In the front wall of a cleaning robot a hatch, 268 mm wide and 312 to 548 mm above the floor, lets the 12.5 kg battery slide out; this part closes it, holds the battery back through two rubber buffers and carries electronics. From the centreline and the floor, the wall offers M4 threads at (±143.5, 322) and (±143.5, 512) and 5 mm pilot pins at (±143.5, 336), while the battery's plugs, 529 to 543 mm up, must stay within reach. It takes a wheel drive on M4 screws, 60 × 154 mm round (97, 425), a circuit board on M3 standoffs, 90 × 110 mm round (−83, 430), a speaker at (±27, 333) and the brackets of two cameras at (±22, 364) and (±22, 512), whose aim must survive removal; some spray gets in, and 1,000 are made yearly.

What matters is that the cameras return to the same aim each time the battery is changed. One pilot pin enters a round 5.2 mm hole, the other a slot 7.2 mm long, so the plate is located without being forced.

It is a flat laser-cut sheet of 2 mm S235, 306 × 215 mm. It overlaps the hatch by 19 mm at each side and ends at 524 mm, just under the battery's plugs.

All units are fixed from the front into self-clinching nuts: ten M4 and four M3. Every nut lies inside the hatch's outline, the outermost with about 3 mm to spare, so the plate still seats flat on the wall.

Zinc plating of 8 µm keeps rust off. Powder coating, at about 80 µm, would use up most of the 0.2 mm of play round the pins.

The model, in CadQuery:

```python
"""Service plate. It shuts the battery's hatch, and carries wheel drive, board, speaker and front cameras."""

import cadquery as cq

SHEET = 2
FRONT_Y = -190
SERVICE_HALF = 153
SERVICE_Z = (309, 524)
SERVICE_SCREWS = [(s * 143.5, z) for s in (1, -1) for z in (322, 512)]
SERVICE_PINS = [(x, 336) for x, _ in SERVICE_SCREWS[::2]]
PILOT_D = 5
ON_SERVICE_PLATE = ("drive", "speaker")
BAY = {"computer": ((96, 660), (110, 130, 44), [(s * 40, k * 72) for s in (1, -1) for k in (1, -1)]),
       "drive": ((97, 425), (90, 140, 32), [(s * 30, k * 77) for s in (1, -1) for k in (1, -1)]),
       "converter": ((150, 830), (44, 74, 24), [(0, 44), (0, -44)]),
       "edge relay": ((-150, 830), (36, 74, 24), [(0, 44), (0, -44)]),
       "contactor": ((-100, 642), (44, 48, 30), [(0, 32), (0, -32)]),
       "fuse": ((-140, 655), (26, 70, 24), [(0, 42), (0, -42)]),
       "relay": ((-48, 650), (45, 70, 60), [(0, 42), (0, -42)]),
       "branch fuses": ((-44, 724), (24, 32, 30), [(19, 0), (-19, 0)]),
       "speaker": ((0, 333), (40, 40, 14), [(27, 0), (-27, 0)])}
BOARD_AT = (-83, 430)
BOARD_HOLES = (90, 110)
CAMERA_FEET, CAMERA_PITCH = {"level": 512, "down": 364}, 44
CLEAR = {3: 3.4, 4: 4.5, 5: 5.5, 6: 6.6, 8: 9}
CLINCH = {3: (4.2, 6.3, 1.5), 4: (5.4, 7.9, 2), 5: (6.4, 8.7, 2)}  # self-clinching nuts: hole, body across and high
SIDES = (1, -1)


def across(y):
    """The plane at y, seen from the front: u is x, v is z, and it extrudes forward."""
    return cq.Workplane("XZ", origin=(0, y, 0))


def grid(centre, pitch):
    return [(centre[0] + s * pitch[0] / 2, centre[1] + k * pitch[1] / 2) for s in SIDES for k in SIDES]


BOARD_SCREWS = grid(BOARD_AT, BOARD_HOLES)
PLATE_SCREWS = [(at[0] + u, at[1] + v) for name, (at, _, holes) in BAY.items() if name in ON_SERVICE_PLATE for u, v in holes]
CAMERA_SCREWS = [(s * CAMERA_PITCH / 2, z) for s in SIDES for z in CAMERA_FEET.values()]

plate = (
    across(FRONT_Y)
    .center(0, sum(SERVICE_Z) / 2)
    .rect(2 * SERVICE_HALF, SERVICE_Z[1] - SERVICE_Z[0])
    .extrude(SHEET)
    .edges("|Y")
    .fillet(5)
)
for d, places in ((CLEAR[4], SERVICE_SCREWS), (CLINCH[4][0], PLATE_SCREWS + CAMERA_SCREWS), (CLINCH[3][0], BOARD_SCREWS),
                  (PILOT_D + 0.2, SERVICE_PINS[:1])):
    plate = plate.cut(across(FRONT_Y).pushPoints(places).circle(d / 2).extrude(SHEET))
plate = plate.cut(across(FRONT_Y).pushPoints(SERVICE_PINS[1:]).slot2D(2 + PILOT_D + 0.2, PILOT_D + 0.2).extrude(SHEET))

result = plate
```
